A gear motor sits in a sealed box under water, and its shaft must come out. This piece closes the port, carries the motor and seals the shaft. Datum: the box's outer face and the shaft's axis.

- Port bore 36.6, with a flat face round it to 45 across; O-ring 39 × 2.
- Pilot holes for 2.9 mm screws on a square of 37.5.
- Motor face flush with the box's face; pilot 22 across and 2 high; four M3 threads on a circle of 28. The M3 screws have sealing heads 6.4 across.
- Shaft 8, with a lip seal 8 × 16 × 7.
- Torque to 1.3 N m; 30 kPa from outside.
- Chlorinated water; two in each robot, 60,000 a year.

Water has three ways in: round the port, along the shaft and past the motor's screws. The O-ring lies in a groove 1.5 deep, which squeezes the 2 mm cord by a quarter. The box screws are outside that ring and may leak. The motor's screws are inside it, which is why they need their sealing heads and a flat plate to bear on.

The plate is 46 square and 3.5 thick. A pocket of 22.1 centres the motor on the same axis as the seal, so the lip runs true. The seal's seat starts 4.5 from the face, and a floor of 2.4 separates it from the motor's pocket.

The boss round the seal has a wall of only 2.3 near its mouth. A thicker one would foul the screw heads, which clear it by about 0.3.

At 1.3 N m each motor screw takes 23 N, little for PC-ABS. Everything draws in line with the shaft, so the mould needs no slide. The gate is on the plate's outer edge, away from both seals.

The part in build123d (millimetres):

```python
"""Motor cap. It carries a drive motor and its shaft seal 8 x 16 x 7, and shuts the port with an O-ring 39 x 2."""

import math
from build123d import *

SIDES = (1, -1)
DRAFT = 1.0
PIN_DRAFT = 0.6
CLEAR_S = 3.2
CAP_PLATE = 3.5
CAP_T = 4.5
CAP_PITCH = 37.5
MOTOR_PCD = 28
SEAL_D = 16
SEAL_W = 7


def lean(height, angle=DRAFT):
    return abs(height) * math.tan(math.radians(angle))


def polar(radius, angle):
    return radius * math.cos(math.radians(angle)), radius * math.sin(math.radians(angle))


def pin(d, z0, z1, at=(0, 0), draft=PIN_DRAFT):
    """A round boss or core pin, d across at z0; it narrows toward z1 by the draft, or widens if that is negative."""
    plane = Plane((at[0], at[1], z0), x_dir=(1, 0, 0), z_dir=(0, 0, z1 - z0))
    if not draft:
        return Solid.make_cylinder(d / 2, abs(z1 - z0), plane)
    return Solid.make_cone(d / 2, d / 2 - lean(z1 - z0, draft), abs(z1 - z0), plane)


def drawn(sketch, z0, z1, draft=DRAFT):
    """The sketch, lying at z0, drawn to z1; it narrows by the draft."""
    face = sketch.face().moved(Pos(0, 0, z0))
    face = face if face.normal_at().Z * (z1 - z0) > 0 else -face
    return Solid.extrude_taper(face, (0, 0, z1 - z0), draft) if draft else Solid.extrude(face, (0, 0, z1 - z0))


def oblong(width, length, radius, at=(0, 0)):
    with BuildSketch() as sketch:
        with Locations(at[:2]):
            RectangleRounded(width, length, radius) if radius > 0 else Rectangle(width, length)
    return sketch.sketch


def pad(width, length, radius, z0, z1, at=(0, 0), draft=DRAFT):
    """A block with round corners, of that size at z0; it narrows toward z1 by the draft, or widens if that is negative."""
    if draft < 0:
        grow = lean(z1 - z0, -draft)
        return pad(width + 2 * grow, length + 2 * grow, radius and radius + grow, z1, z0, at, -draft)
    return drawn(oblong(width, length, radius, at), z0, z1, draft)


def cap_screws():
    return [(s * CAP_PITCH / 2, t * CAP_PITCH / 2) for s in SIDES for t in SIDES]


def motor_screws():
    return [polar(MOTOR_PCD / 2, a) for a in (0, 90, 180, 270)]


top = CAP_T + SEAL_W + 0.5
with BuildPart() as cap:
    add([pad(CAP_PITCH + 8.5, CAP_PITCH + 8.5, 4, 0, CAP_PLATE), pin(SEAL_D + 4.6, top, 1, draft=-DRAFT)])
    add([pin(22.1, 0, 2.1, draft=0), pin(9, 0, top, draft=0), pin(SEAL_D, top, CAP_T), pin(SEAL_D + 1, top, top - 0.5, draft=45)], mode=Mode.SUBTRACT)
    add(pin(44, 0, 1.5, draft=0).cut(pin(38.6, 0, 2, draft=0)), mode=Mode.SUBTRACT)
    add([pin(CLEAR_S, 0, CAP_T, at, -DRAFT) for at in motor_screws() + cap_screws()], mode=Mode.SUBTRACT)

result = cap.part
```
